At the left end of a flail mower's rotor a bearing sticks out of the hood, and a guard in front of it, 200 a year, keeps brush, posts and fingers off, with openings to EN ISO 13857. With u rearward and v up from the rotor's axis, three posts with M8 threads end 52 mm outside the hood at (-122, 0), (0, 86) and (120, 0); a rolled 2 mm band closes the front along a line from (-102, -80) through a corner at (-174, 3), rounded to 68 mm, to (-60, 103). The bearing's 108 mm square housing reaches 39 mm out and its turning 42 mm sleeve 50 mm; with their 10 mm carrier plate, which reaches down to v -80, they can be shifted 20 mm fore and aft, adjusting screws that move with it reach u 124 in its middle position, and the machine may lean here with 1,720 N.

The face is flat 6 mm S235, laser-cut and welded to the band, whose line it follows at the front. At the rear it runs to u 150, which covers the adjusting screws even with the bearing 20 mm back, when they reach u 144, and it spans v -84 to 103. Three 9 mm holes take M8x16 screws, which reach 10 mm into the posts. The posts carry the 1,720 N, but a narrow fence post between them would bend a 2 mm sheet onto the sleeve, 2 mm behind it: as a beam 187 mm wide over the 242 mm between the front and rear posts, it would be stressed to 835 MPa, and S235 yields at 235. At 6 mm the stress is 93 MPa and the sag 0.7 mm.

Four chevrons of 6 mm slots are cut in it. The standard asks for 10 mm between a slot of that width and a moving part. With the bearing shifted the full 20 mm, the nearest slot is still 17 mm outside the turning sleeve, which is enough. Two more chevrons further in would be 12 mm outside it in the middle position, but at the full shift a slot would lie over the sleeve, 2 mm away, so there are none.

The edges need closing too. Behind the band the 52 mm gap to the hood would be open at the top, the rear and the underside, and a hand that entered at the lower edge would be 63 mm from the sleeve, where the standard asks for 850 mm. A 2 mm strip, welded along these edges and to both ends of the band, reaches to within 1 mm of the hood; for a slit of up to 4 mm the standard asks for only 2 mm. The strip clears the shifted adjusting screws by 4 mm and the carrier plate by 2 mm, and the lower rear corner is cut off to pass the head of a skid screw at (132, -70) by 5 mm. The guard has to come off, by its three screws, when the bearing is greased or shifted or the skid is reset.

The model, in CadQuery, shows the face with its strip:

```python
"""Left guard face."""

import math
import cadquery as cq

SIDES = (-1, 1)  # left, right
CLEAR = {3: 3.4, 4: 4.5, 6: 6.6, 8: 9, 10: 11, 12: 13.5}
SHEET = 2  # box, covers and guards
FACE_T = 6  # bears a fence post between its screws
SHORT_SPACER = 52  # the posts, from the hood to the face
GUARD_NOSE = [(-102, -80), (-174, 3), (-60, 103)]
GUARD_NOSE_R = 68
LEFT_GUARD_BOLTS = [(-122, 0), (0, 86), (120, 0)]
CHEVRONS, CHEVRON_V, CHEVRON_RISE, CHEVRON_BACK, CHEVRON_W = (69, 96), -6, 35, 17, 6  # 17 from the turning sleeve with the bearing shifted 20

rear = [(-86, -84), (100, -84), (150, -34), (150, 65), (68, 103)]  # clears the shifted carrier plate and adjusting screws, and the skid's screws
REAR_R = 4
bolts = LEFT_GUARD_BOLTS


def blank(height):
    """The guard's outline with its corners rounded, extruded from the XY plane."""
    return (
        cq.Workplane("XY")
        .polyline(GUARD_NOSE[::-1] + rear)
        .close()
        .extrude(height)
        .edges("|Z")
        .filter(lambda e: e.Center().x > 60 or e.Center().y < -82)  # the rear corners
        .fillet(REAR_R)
        .edges("|Z and <X")
        .fillet(GUARD_NOSE_R)
    )


face = blank(FACE_T).cut(
    cq.Workplane("XY").pushPoints(bolts).circle(CLEAR[8] / 2).extrude(FACE_T)
)
for s in SIDES:
    for u in CHEVRONS:
        for way in SIDES:
            slot = (
                cq.Workplane("XY")
                .pushPoints([(s * (u - CHEVRON_BACK / 2), CHEVRON_V + way * CHEVRON_RISE / 2)])
                .slot2D(
                    math.hypot(CHEVRON_BACK, CHEVRON_RISE) + CHEVRON_W,
                    CHEVRON_W,
                    math.degrees(math.atan2(-way * CHEVRON_RISE, s * CHEVRON_BACK)),
                )
                .extrude(FACE_T)
            )
            face = face.cut(slot)

# from the band's upper end round to its lower end, each end square to the sheet
depth = SHORT_SPACER - 1  # ends 1 from the hood
nose_opening = (
    cq.Workplane("XY")
    .polyline([(-58, 110), (-58, 0), (-90, -40.5), (-102.5, -90.5), (-200, -90.5), (-200, 110)])
    .close()
    .extrude(-depth)
)
strip = blank(-depth).faces("<Z or >Z").shell(-SHEET).cut(nose_opening)

result = face.union(strip)  # welded on
```
